Swinging this cover by hand pulls three NH00 fuses out of live clips together. The hinge axis is datum, cover shut. Fuse centres lie 70 mm up, 34 mm apart; blades engage 35 and 106 mm up. Grip lugs stand 45 mm apart inside, necks 6 mm, heads 25 mm wide, starting 27 mm out. Hand force is at most 250 N; each fuse resists up to 250 N. The base offers 6 mm pivots with flats 4.2 mm apart, between walls 102.4 mm apart, a rim 10 mm out, and stops 33 to 38 mm from the axis for 105 degrees; only then may the cover lift off. The base's detents, cones 2.5 mm high on faces 98.6 mm apart, lie 114.5 mm up and 6 mm behind the axis. Its hoods are 94.6 mm wide and reach 25 mm out; their barriers, 1.9 mm thick and 17.7 mm either side of the middle, reach 25 mm out from 21 to 70 mm up, and 38 mm out from 72 to 102 mm up. The cover also takes a clear window, three screwed fuse catches, a marker, a label, a side plate (4.2 mm screw) and a sealing arm 1.8 mm thick, 137 to 144 mm up. Shut, it may reach 190 mm up and 60 mm out. 50,000 yearly.

Leverage sets the size. With fuses of 250 N, both rows of clips give 3 x 125 x 141 = 53 N m. The handle's bar lies 161 mm from the axis, so the hand needs 328 N for the clips alone, 78 N more than allowed. The bar would have to lie 212 mm from the axis, beyond the space allowed. The clips' designer is therefore asked to ease their springs to at most 75 N a clip, 150 N a fuse, and to test the contacts' heating with them. The clips then take 3 x 75 x 141 / 161 = 197 N of the hand. The detents come on top. Each tab, 16 mm from rim to detent, springs out 0.46 mm with 3 x 9,500 x 3.9 x 0.46 / 16³ = 12.5 N; up the cone's 51-degree flank, with friction of 0.3, that takes 31 N. Both take 62 x 114.5 / 161 = 44 N of the hand, which makes 241 N in all. The model below has only the cover.

The cover is glass-filled, flame-retardant PA6, injection moulded with side slides. The handle is cored as a lattice to keep its walls even.

Each fuse hangs on two slotted shelves with lips 1.8 mm thick. Heads enter through slots 25.4 mm wide, then slide behind lips beside a 6.4 mm neck slot, so the lips carry the pull. Barriers reach down between the poles.

The hinge cheeks are closed loops with 6.25 mm bores. A 4.6 mm wide keyway leads out of each bore and lines up with the pivot's flats only when the open cover is lifted. A toe 8 mm long on each cheek meets the stop. Pierced tabs on both sides snap over the base's detents to hold the cover shut.

The part in FreeCAD (millimetres):

```python
"""Cover, shut: x across the poles, y up, z out of the mounting plate. The hinge axis lies at y = 10, z = 36."""

import FreeCAD as App
import Part
from FreeCAD import Vector
from math import atan2, cos, degrees, hypot, radians, sin, sqrt, tan

HALF = 53
RIM = 46
WALL, THIN, DRAFT, PLAY = 2, 1.4, 0.5, 0.2
INSIDE = 51.2  # side walls, at the rim
PITCH = 34
PIVOT_Y, PIVOT_Z, PIVOT_D, PIVOT_FLATS, PIVOT_PLAY = 10, 36, 6, 4.2, 0.25
OPEN = 105
TOE_ROOT, TOE_R, TOE_ANGLE = 27.3, 35.3, -94  # a toe on each hinge cheek stops the open cover
LIFT_Y, LIFT_Z, LIFT = 42, 26, 16  # only when fully open, the cover lifts off its pivots: so many degrees about this line behind the stops
LIFT_R, LIFT_FROM = hypot(PIVOT_Y - LIFT_Y, PIVOT_Z - LIFT_Z), degrees(atan2(PIVOT_Z - LIFT_Z, PIVOT_Y - LIFT_Y))
RECESS_X = 49.3
EYE_D = 2.6
DETENT = (124.5, 30)
HOOD_HALF = 47.3
BARRIER_X = 17.7
FACE_R, CROWN_Y, CROWN_Z = 243, 98, 78.5
TOP = CROWN_Z + 1.5  # ribs start here and are trimmed to the curved front
SCOOP_R, SCOOP_AT = 31.3, (166, 78)
HEEL_Y, HEEL_ANGLE, HEEL_R, BROW_Y = 19, 24, 0.8, 154
ARM_X = (43, 51.5)
BAR_AT, BAR_SIZE = (167.5, 71.5), (18.6, 14)
ARM = [(134, 70), (150, 72, 20), (163, 79, 12), (177.5, 79, 7.5), (177.5, 65, 6.5), (162, 56, 25), (BROW_Y + 0.6, RIM), (134, RIM)]
ARM_ROOM = [(137.7, 40), (138, 68.5), (150.5, 70), (163.5, 77), (172, 77), (175.6, 72), (175.9, 40)]
GRIP_BACK = [(BROW_Y, 40), (BROW_Y, 47.5), (157.5, BAR_AT[1]), (220, BAR_AT[1]), (220, 40)]
SCALLOP_PITCH, SCALLOP_R, SCALLOP_DEPTH = 21.6, 24, 2.2
CELL_ROWS = [(160, 164, 73.5), (165.3, 170, 76.3)]  # from, to, top
CREST_ROW = (171.2, 172.8, 175, 73.5)  # from, to under a scallop, to under a crest, top
CHEEK_X = (47.6, 50.7)
CHEEK = [(39.7, RIM), (35.6, 29, 40), (32.5, 17, 20), (25, 7, 20), (15, 3.4, 15), (12.1, 3.2, 0.6)]
CHEEK_NOTCH = [(13.2, 8.1, 2.2)]  # takes the stop as the cover is lifted
CHEEK_HUB = [(0.3, 2, 1.5), (0.3, 22, 10), (4.3, 32, 10), (4.3, 38.5, 2), (10, 43, 4), (HEEL_Y + 0.6, RIM + 1.3)]
CHEEK_WINDOW = [(15, 20.2), (15, 16.5, 1.5), (20.5, 20, 6), (23.6, 30, 15), (23.6, RIM - 2, 0.9), (21.7, RIM - 2, 0.9)]
CHEEK_PANEL = [(36.5, 44), (33, 29, 38), (30.2, 18, 18), (23.5, 9, 18), (15, 5.6), (15, 13.8), (22.4, 18.6, 8), (25.6, 30, 17), (25.6, 44)]
CHEEK_REBATE = [(45, 29), (32.5, 29), (29.7, 18.3, 17), (23, 9.4, 17), (10, 4.6), (9.5, -20), (45, -20)]
POCKET = [(22.3, 48.2), (38.3, 48.2), (38.3, 67.8), (30, 65.6)]
FIN_X, FIN_TIP, FIN_Z = 16.1, 0.82, 19
FIN_RIB_Y, FIN_RIB_Z = 50, 24.5
FRAME_TIES, CLIP_MARK = [(42.5, 52.7), (48.5, 110)], (1.5, 4.5, 125, 128)
FIN = [(123, TOP), (117.3, FIN_Z, 2), (93, FIN_Z, 3), (82, 27.5, 5), (75.5, 27.5, 5), (65, 19.5, 4), (61, 19.5, 4), (41.5, 27.5, 2), (37.7, 52.5), (20, 53), (20, TOP)]
TAB = [(120, RIM), (120.3, 23.5, 3), (126.6, 23.5, 3), (129, RIM)]
BOSS_AT, BOSS_D = (44, 130.3, 66), 6
HEEL_GUSSET_X, HEEL_GUSSET = 5, [(22, 54), (32, 60), (32.3, TOP), (22, TOP)]
ARM_GUSSET = [(147, RIM), (BROW_Y, RIM), (BROW_Y, 70), (136, 70)]
GROOVES = [[(41.5, 51.5 + 2.8 * i), (95, 52.3 + 4 * i), (130.5 if i < 3 else 124, 52.2 + 3.9 * i)] for i in range(6)]
SIDE_SLIT, POCKET_SLIT, POCKET_DEPTH = (126, 134, 63.7, 65.3), (31, 37.5, 55, 56.5), 3.3
SEAL_SLOT_Y = (145.8, 156)
PANE_Y = (40, 121)
PANE_HALF = (41.5, 49.5)
PANE_R = 7
LEDGE = 1.2
PANE_IN = 0.4  # depth of the window's seat
LABEL_AT, LABEL_SIZE, LABEL_T = (-22, 126.7), (31, 9.5), 0.3
MARKER_Y, MARKER_Z, MARKER_T = 48, 68.4, 3
PLATE_SCREW = (96, 65.5)
PLATE_PEG_Z = 73
PILOT_D = 3.4
FUSE_Y, BLADE_Z, LUGS_OUTSIDE = 80, 28, 49
LOW_LUG, HIGH_LUG = FUSE_Y - LUGS_OUTSIDE / 2, FUSE_Y + LUGS_OUTSIDE / 2 - 2
LIP_T, LIP_L, NECK_SLOT, HEAD_SLOT, ENTRY_L = 1.8, 7, 6.4, 25.4, 3.5
SHELF = BLADE_Z + 35 - LIP_T
SHELF_RIB_Z, BRACKET_Z, BARRIER_SWEEP = 72, 69, 115.4
CATCH_Y, CATCH_Z, CATCH_POST, SMALL_PILOT_D = 71.5, 70.5, 7, 2.4


def outline(corners, grow=0):
    """The face of a polygon; a third number rounds its corner. Its sides move outward by grow."""
    points = [Vector(c[0], c[1], 0) for c in corners]
    following = points[1:] + points[:1]
    way = 1 if sum(p.cross(q).z for p, q in zip(points, following)) > 0 else -1
    bends = []
    for i, corner in enumerate(corners):
        a = (points[i] - points[i - 1]).normalize()
        b = (following[i] - points[i]).normalize()
        turn = way * a.cross(b).z
        half = a.getAngle(b) / 2
        p = points[i] + (a - b) * (grow / turn)
        r = corner[2] + (grow if turn > 0 else -grow) if len(corner) == 3 else 0
        reach = r * tan(half)
        bends.append((p - a * reach, p + (b - a).normalize() * (r / cos(half) - r), p + b * reach))
    edges = []
    for i, (start, middle, end) in enumerate(bends):
        edges.append(Part.LineSegment(bends[i - 1][2], start).toShape())
        if len(corners[i]) == 3:
            edges.append(Part.Arc(start, middle, end).toShape())
    return Part.Face(Part.Wire(edges))


def disc(u, v, r):
    return Part.Face(Part.Wire(Part.makeCircle(r, Vector(u, v, 0))))


def arc_slot(points, width):
    """The face of a round-ended slot along the arc through three points."""
    start, middle, end = points
    centre, r = Part.Arc(start, middle, end).toShape().Curve.Center, width / 2
    turn = (start - centre).cross(end - centre)
    s, m, e = [(p - centre).normalize() * r for p in points]
    back, ahead = s.cross(turn).normalize() * r, turn.cross(e).normalize() * r
    arcs = [
        Part.Arc(start + s, middle + m, end + e),
        Part.Arc(end + e, end + ahead, end - e),
        Part.Arc(end - e, middle - m, start - s),
        Part.Arc(start - s, start + back, start + s),
    ]
    return Part.Face(Part.Wire([arc.toShape() for arc in arcs]))


def span(u0, u1, v0, v1):
    return [(u0, v0), (u1, v0), (u1, v1), (u0, v1)]


def side(x):
    """Turns a profile's x and y to the cover's y and z."""
    return App.Placement(Vector(x, 0, 0), App.Rotation(Vector(1, 1, 1), 120))


def across(face, x0, x1):
    """A side profile extruded from x0 to x1."""
    return face.transformed(side(x0).toMatrix()).extrude(Vector(x1 - x0, 0, 0))


def prism(corners, z, height, taper=0):
    """A plan outline extruded from z; a positive taper narrows it."""
    near = outline(corners).translated(Vector(0, 0, z))
    if not taper:
        return near.extrude(Vector(0, 0, height))
    far = outline(corners, -abs(height) * tan(radians(taper))).translated(Vector(0, 0, z + height))
    return Part.makeLoft([near.OuterWire, far.OuterWire], True, True)


def wall(profile, x0, x1, z, left=DRAFT, right=DRAFT):
    """A profile from x0 to x1 at height z, whose flanks lean in toward +z by their draft."""
    face = outline(profile) if isinstance(profile, list) else profile
    solid = across(face, x0 - 10, x1 + 10)
    box = solid.BoundBox
    y, low, high = box.YMin - 1, box.ZMin - 1, box.ZMax + 1
    left, right = tan(radians(left)), tan(radians(right))
    corners = [
        Vector(x0 + (low - z) * left, y, low),
        Vector(x1 - (low - z) * right, y, low),
        Vector(x1 - (high - z) * right, y, high),
        Vector(x0 + (high - z) * left, y, high),
    ]
    flanks = Part.Face(Part.makePolygon(corners + corners[:1]))
    return solid.common(flanks.extrude(Vector(0, box.YLength + 2, 0)))


def block(x0, x1, y0, y1, z0, z1, draft=DRAFT):
    """A rib or pocket that narrows from z0 to z1."""
    less, lean = abs(z1 - z0) * tan(radians(draft)), draft if z1 > z0 else -draft
    return wall([(y0, z0), (y1, z0), (y1 - less, z1), (y0 + less, z1)], x0, x1, z0, lean, lean)


def pin(x, y, d, z0, z1):
    """A round boss or hole that narrows from z0 to z1."""
    height = abs(z1 - z0)
    return Part.makeCone(d / 2, d / 2 - height * tan(radians(DRAFT)), height, Vector(x, y, z0), Vector(0, 0, 1 if z1 > z0 else -1))


def toe(r):
    """A point on the face of the cheek's toe, this far from the pivot."""
    return PIVOT_Y + r * cos(radians(TOE_ANGLE)), PIVOT_Z + r * sin(radians(TOE_ANGLE))


def face_disc(inset):
    """The profile of all that lies this far behind the cover's curved front."""
    return disc(CROWN_Y, CROWN_Z - FACE_R, FACE_R - inset)


def cover_profile(inset, back=RIM):
    """The cover from the side: slanted heel, curved front and the scoop under the handle."""
    heel, lean = HEEL_Y + inset / cos(radians(HEEL_ANGLE)), tan(radians(HEEL_ANGLE))
    profile = outline([(heel + (back - RIM) * lean, back, HEEL_R), (heel + (CROWN_Z + 1 - RIM) * lean, CROWN_Z + 1), (BROW_Y + inset, CROWN_Z + 1), (BROW_Y + inset, back)])
    return profile.common(face_disc(inset)).cut(disc(*SCOOP_AT, SCOOP_R + inset))


def pane(grow):
    """The window's outline."""
    (y0, y1), (low, high), r = PANE_Y, PANE_HALF, PANE_R + grow
    return [(-low - grow, y0 - grow, r), (low + grow, y0 - grow, r), (high + grow, y1 + grow, r), (-high - grow, y1 + grow, r)]


def label_tab(grow):
    """The outline of the window's tab over the label."""
    (x, y), (w, h) = LABEL_AT, LABEL_SIZE
    x0, x1, top = x - w / 2 - 1 - grow, x + w / 2 + 1 + grow, y + h / 2 + 0.5 + grow
    return [(x0, PANE_Y[1] - 1), (x1, PANE_Y[1] - 1), (x1, top, 1.5), (x0, top, 1.5)]


def skin(plan, outer, inner):
    """A plan shape laid on the cover's front, between two depths behind it."""
    layer = across(face_disc(outer).cut(face_disc(inner)), -HALF, HALF)
    return layer.common(prism(plan, RIM, RIM))


def on_face(x, y, inset):
    """A place on the cover's front, square to it."""
    centre = Vector(x, CROWN_Y, CROWN_Z - FACE_R)
    out = Vector(0, y - CROWN_Y, sqrt(FACE_R**2 - (y - CROWN_Y) ** 2)).normalize()
    return App.Placement(centre + out * (FACE_R - inset), App.Rotation(Vector(0, 0, 1), out))


def cover_opening():
    return prism(pane(-LEDGE), SHELF + LIP_T, 20, -DRAFT)


def grip_cells():
    """The lattice that cores the right half of the handle."""
    back = BAR_AT[1] - BAR_SIZE[1] / 2 - 1
    cells = []
    for i in range(4):
        x0, x1 = i * SCALLOP_PITCH / 2 + 0.6, (i + 1) * SCALLOP_PITCH / 2 - 0.6
        for y0, y1, top in CELL_ROWS:
            cells.append(block(x0, x1, y0, y1, back, top))
        y0, trough, crest, top = CREST_ROW
        plan = [(x0, y0), (x1, y0), (x1, crest if i % 2 else trough), (x0, trough if i % 2 else crest)]
        cells.append(prism(plan, back, top - back, DRAFT))
    cells.append(wall(ARM_ROOM, ARM_X[0] + WALL, ARM_X[1] - THIN, RIM))
    return Part.makeCompound(cells)


def grip():
    """The right half of the handle's bar, with its finger scallops."""
    y, z = BAR_AT
    r = BAR_SIZE[1] / 2
    y0, y1 = y - BAR_SIZE[0] / 2 + r, y + BAR_SIZE[0] / 2 - r
    section = Part.Wire([
        Part.LineSegment(Vector(0, y0, z - r), Vector(0, y1, z - r)).toShape(),
        Part.Arc(Vector(0, y1, z - r), Vector(0, y1 + r, z), Vector(0, y1, z + r)).toShape(),
        Part.LineSegment(Vector(0, y1, z + r), Vector(0, y0, z + r)).toShape(),
        Part.Arc(Vector(0, y0, z + r), Vector(0, y0 - r, z), Vector(0, y0, z - r)).toShape(),
    ])
    bar = Part.Face(section).extrude(Vector(ARM_X[0] + 1, 0, 0))
    flare = SCALLOP_R + 9 - sqrt(9**2 - 8**2)
    for x in (SCALLOP_PITCH / 2, 1.5 * SCALLOP_PITCH):
        centre = Vector(x, y + BAR_SIZE[0] / 2 - SCALLOP_DEPTH + SCALLOP_R, z)
        low, high = centre + Vector(0, flare, -8), centre + Vector(0, flare, 8)
        scallop = Part.Wire([
            Part.makePolygon([high, centre + Vector(0, 0, 8), centre + Vector(0, 0, -8), low]),
            Part.Arc(low, centre + Vector(0, SCALLOP_R, 0), high).toShape(),
        ])
        bar = bar.cut(Part.Face(scallop).revolve(centre, Vector(0, 0, 1), 360))
    return bar


def arm_panel():
    """The sunk field on the right arm of the handle."""
    panel = outline(ARM, -1.6).common(disc(*SCOOP_AT, SCOOP_R - 1.6))
    return across(panel, ARM_X[1] - 0.3, ARM_X[1])


def cheek():
    """The right hinge cheek: a closed loop, whose keyhole passes the pivot's flats only as the open cover is lifted."""
    hook = outline([*CHEEK, *CHEEK_NOTCH, (*toe(TOE_ROOT), 2.5), toe(TOE_R), *CHEEK_HUB])
    hook = hook.cut(outline(CHEEK_WINDOW))
    hook = hook.cut(disc(PIVOT_Y, PIVOT_Z, (PIVOT_D + PIVOT_PLAY) / 2))
    axis = Vector(0, 0, 1)
    centre = Vector(PIVOT_Y, PIVOT_Z, 0) + App.Rotation(axis, -OPEN).multVec(Vector(LIFT_Y - PIVOT_Y, LIFT_Z - PIVOT_Z, 0))
    path = [centre + App.Rotation(axis, LIFT_FROM - OPEN + a).multVec(Vector(LIFT_R, 0, 0)) for a in (0, LIFT / 2, LIFT)]
    hook = hook.cut(arc_slot(path, PIVOT_FLATS + 2 * PLAY))
    plate = wall(hook, *CHEEK_X, RIM, -DRAFT, 0)
    plate = plate.cut(cheek_rebate())
    return plate.cut(across(outline(CHEEK_PANEL), CHEEK_X[1] - 0.4, CHEEK_X[1]))


def cheek_rebate():
    return wall(CHEEK_REBATE, CHEEK_X[0] - 2, CHEEK_X[0] + 0.7, RIM)


def side_pocket():
    """Cores the root of the right cheek from outside."""
    pocket = prism(POCKET, 0, -POCKET_DEPTH, 2).transformed(side(HALF).toMatrix())
    floor = HALF - POCKET_DEPTH
    return pocket.fuse(across(outline(span(*POCKET_SLIT)), floor - 0.8, floor))


def plate_holes():
    """Blind holes for the side plate's screw and peg."""
    y, z = PLATE_SCREW
    screw = Part.makeCone(PILOT_D / 2, PILOT_D / 2 - 11.7 * tan(radians(DRAFT)), 11.7, Vector(HALF, y, z), Vector(-1, 0, 0))
    peg = prism(span(y - 2.1, y + 2.1, PLATE_PEG_Z - 2.1, PLATE_PEG_Z + 2.1), 0, -5, 1)
    return Part.makeCompound([screw, peg.transformed(side(HALF).toMatrix())])


def lug_room():
    """Lets the right fuse's lower lug pass under the window's ledge."""
    room = block(PITCH + 6.7, PITCH + HEAD_SLOT / 2 + 0.7, LOW_LUG - 1.1, LOW_LUG + LIP_L + ENTRY_L + 0.7, SHELF - 1, TOP, 3)
    return room.common(wall(cover_profile(THIN), 0, HALF, 0))


def fuse_station():
    """Two slotted shelves that take a fuse's grip lugs, and the post of its catch."""
    low, high, half, head, neck = LOW_LUG, HIGH_LUG, PITCH / 2, HEAD_SLOT / 2, NECK_SLOT / 2
    entry, post = low + LIP_L + ENTRY_L, CATCH_POST / 2
    lower = prism([(0, low - 3), (half, low - 3), (half, low + 18), (9, low + 18), (9, entry, 1), (head, entry), (head, low + LIP_L), (neck, low + LIP_L, 2), (neck, low), (0, low)], SHELF, LIP_T)
    upper = prism([(0, high - 3.5), (half, high - 3.5), (half, high + 14.5), (head, high + 14.5), (head, high + LIP_L), (neck, high + LIP_L, 2), (neck, high - 1.5), (0, high - 1.5)], SHELF, LIP_T)
    lower = lower.cut(prism(span(12.3 - 1.8, 12.3 + 1.8, low + 14 - 2.2, low + 14 + 2.2), SHELF, LIP_T))
    parts = [upper]
    parts += [shelf.mirror(Vector(0, 0, 0), Vector(1, 0, 0)) for shelf in (lower, upper)]
    for y, top in ((low - 3, SHELF_RIB_Z), (CATCH_Y + post - LIP_T, CATCH_Z), (high - 3.5, SHELF_RIB_Z)):
        parts.append(wall([(y, SHELF), (y + 0.1, top), (y + LIP_T - 0.1, top), (y + LIP_T, SHELF)], -half, half, SHELF, 0, 0))
    parts.append(block(-post, post, CATCH_Y - post, CATCH_Y + post - 1, SHELF, CATCH_Z))
    station = lower.multiFuse(parts).removeSplitter()
    return station.cut(pin(0, CATCH_Y, SMALL_PILOT_D, CATCH_Z, SHELF + WALL))


def carrier():
    """The right half of the frame behind the window, with its fuse stations and the phase barrier between them."""
    station = fuse_station()
    frame = station.fuse(station.translated(Vector(PITCH, 0, 0))).removeSplitter()
    frame = frame.common(prism(pane(0), SHELF, 20))
    frame = frame.cut(block(FIN_X, BARRIER_X + 1.4, FUSE_Y, BARRIER_SWEEP, TOP, SHELF - 1))  # room for the upper hood's barrier
    # Ribs lead the outer fuse's pull round that room to the phase barrier
    parts = [
        block(HEAD_SLOT / 2 + 0.5, PITCH - HEAD_SLOT / 2 - 0.5, BARRIER_SWEEP - 0.3, BARRIER_SWEEP + 1.7, SHELF, BRACKET_Z),
        block(BARRIER_X + 1.6, BARRIER_X + 3, FUSE_Y + 20, BARRIER_SWEEP, SHELF, BRACKET_Z - 2),
    ]
    ring = prism(pane(0.3), SHELF, 20, -DRAFT)
    ring = ring.cut(prism(pane(-LEDGE), SHELF, LIP_T))
    parts.append(ring.cut(cover_opening()))
    # Ribs tie the frame to the side wall
    for x, y in FRAME_TIES:
        parts.append(block(x, INSIDE + 0.4, y, y + THIN, TOP, SHELF))
    # The phase barrier is thickest at the shelves; behind the window it narrows again
    fin = wall(FIN, FIN_X - FIN_TIP / 2, FIN_X + FIN_TIP / 2, FIN_Z, -DRAFT, -DRAFT)
    parts.append(fin.cut(cover_opening()))
    thick = FIN_TIP / 2 + (SHELF + LIP_T - FIN_Z) * tan(radians(DRAFT))
    parts.append(wall(span(*PANE_Y, SHELF + LIP_T, TOP), FIN_X - thick, FIN_X + thick, SHELF + LIP_T))
    parts.append(block(FIN_X - THIN, FIN_X + PLAY, FIN_RIB_Y - THIN / 2, FIN_RIB_Y + THIN / 2, SHELF + LIP_T / 2, FIN_RIB_Z))
    # Root of the cheek, gussets at heel and handle, and the accessory boss
    parts.append(wall([(HEEL_Y + 1.5, RIM), (HEEL_Y + 1.5, TOP), (CHEEK[0][0] + 0.4, TOP), CHEEK[0]], CHEEK_X[0], INSIDE + 0.4, RIM, -DRAFT, 0))
    parts.append(wall(HEEL_GUSSET, HEEL_GUSSET_X - 0.5, HEEL_GUSSET_X + 0.5, RIM, -DRAFT, -DRAFT))
    parts.append(wall(ARM_GUSSET, ARM_X[0] + 0.6, ARM_X[0] + 3, RIM, -DRAFT, 0))
    x, y, z = BOSS_AT
    parts.append(pin(x, y, BOSS_D, TOP, z))
    parts.append(block(x, INSIDE + 0.4, y - THIN / 2, y + THIN / 2, TOP, z))
    frame = frame.multiFuse(parts).removeSplitter()
    frame = frame.cut(pin(x, y, SMALL_PILOT_D, z, z + 7.5))
    return frame.common(wall(cover_profile(1.2, 0), 0, HALF, 0, 0, 0))


cover = wall(cover_profile(0), 0, HALF, 0, 0, 0).Solids[0]
flank_edges = [e for e in cover.Edges if e.BoundBox.XMin > HALF - 0.01]
cover = cover.makeFillet(1.2, [max(flank_edges, key=lambda e: e.CenterOfMass.z)])
# Handle
cover = cover.fuse(wall(ARM, *ARM_X, RIM, right=0)).removeSplitter()
cover = cover.cut(wall(GRIP_BACK, -1, ARM_X[0] + 0.6, RIM))
cover = cover.fuse(grip()).removeSplitter()
cover = cover.cut(arm_panel())
# Inside
cover = cover.cut(wall(cover_profile(WALL, RIM - 1), -1, INSIDE, RIM))
cover = cover.cut(cover_opening())
cover = cover.fuse(carrier()).removeSplitter()
cover = cover.cut(lug_room())
cover = cover.cut(grip_cells())
cover = cover.fuse(cheek()).removeSplitter()
# Side wall: detent tab, pocket, grooves
cover = cover.fuse(wall(TAB, INSIDE, HALF, RIM, -DRAFT, 0)).removeSplitter()
cover = cover.cut(Part.makeCylinder(EYE_D / 2, 2 * WALL, Vector(HALF - WALL, *DETENT), Vector(1, 0, 0)))
cover = cover.cut(side_pocket())
for groove in GROOVES:
    cover = cover.cut(across(arc_slot([Vector(y, z, 0) for y, z in groove], 1.3), HALF - 0.4, HALF))
cover = cover.cut(across(outline(span(*SIDE_SLIT)), HALF - 0.9, HALF))
cover = cover.fuse(cover.mirror(Vector(0, 0, 0), Vector(1, 0, 0))).removeSplitter()
# Pad for the side plate
y = PLATE_SCREW[0]
cover = cover.fuse(block(46.6, INSIDE + 0.4, y - 4.3, y + 4.3, 77, SHELF)).removeSplitter()
cover = cover.fuse(block(39.6, 46.8, y - 4.3, y + 4.3, SHELF, 69.8)).removeSplitter()
cover = cover.cut(plate_holes())
# Seats of window, label and marker, and the slot for the sealing arm
for plan in (pane(PLAY), label_tab(PLAY), span(-3.5, 3.5, PANE_Y[0] - 1, PANE_Y[0])):
    cover = cover.cut(skin(plan, -1, PANE_IN)).removeSplitter()
cover = cover.cut(skin(span(*CLIP_MARK), WALL - 0.4, WALL + 1))
w, h, t = LABEL_SIZE[0] + 2 * PLAY, LABEL_SIZE[1] + 2 * PLAY, 2 * LABEL_T + PLAY
label_seat = Part.makeBox(w, h, t, Vector(-w / 2, -h / 2, -t / 2))
cover = cover.cut(label_seat.transformed(on_face(*LABEL_AT, PANE_IN).toMatrix()))
cover = cover.cut(block(FIN_X - 2, FIN_X + 2, MARKER_Y - MARKER_T / 2 - PLAY, MARKER_Y + MARKER_T / 2 + PLAY, 75, MARKER_Z))
cover = cover.cut(block(-RECESS_X - 0.55, -HOOD_HALF, *SEAL_SLOT_Y, CROWN_Z, 66))

result = cover.removeSplitter()
Part.show(result)
```
